In the finger drives of a prosthetic hand, a hardened worm turns at up to 337 rpm and pushes backward with up to 233 N; this piece carries its rear end. The worm's journal is 4.47 mm across and 2.3 mm long, and its shoulder 5.8 mm. The aluminium housing has a 9.5 mm seat that ends in a step. Between step and bush lies a shim with a 6.4 mm hole, 0.2 to 0.4 mm thick, which is chosen at assembly to set the worm's end play. From behind, the motor's threaded nose presses on the bush with a ring of 7 to 9.2 mm diameter. If the motor's shoulder touched the housing, that ring would stop 2.0 to 2.2 mm behind the shim. Greased; 300 a year.

One ring serves as journal bearing and thrust face, against hardened steel in grease. Phosphor bronze suits both, and the bush is turned, reamed and parted from bar in one chucking, so that bore and end stay square.

The bore is 4.5 mm, 0.03 mm over the journal. The worm's shoulder reaches through the shim and bears on 10.5 mm² of the front face: 233 N makes 22 MPa, at a slow speed.

A pressed bush would close on the journal and would be hard to draw when the shim is changed. So the outside is 9.47 mm, which slides into the seat, and the motor's nose clamps it.

For that the bush must be longer than the space left by a motor that touches the housing. At 2.3 mm it keeps the motor's shoulder 0.1 to 0.3 mm clear with every shim, and it covers the whole journal. A small chamfer leads it in.

The model, in OpenSCAD:

```openscad
// Rear bush.

$fn = 96;

RUN = 0.03;  // a pin's running hole is reamed so much over
JOURNAL_D = 4.5;
REAR_BUSH = [9.5, 2.3];

bore = JOURNAL_D;
outside = REAR_BUSH[0] - RUN;
length = REAR_BUSH[1];

// A solid of revolution from [diameter, position along the axis].
module turned(profile) {
    rotate_extrude()
        polygon([for (p = profile) [p[0] / 2, p[1]]]);
}

// The outside, from its chamfered end.
bush_profile = [
    [outside - 0.3, length],
    [outside, length - 0.3],
    [outside, 0]
];

turned(concat([[bore, 0], [bore, length]], bush_profile));
```
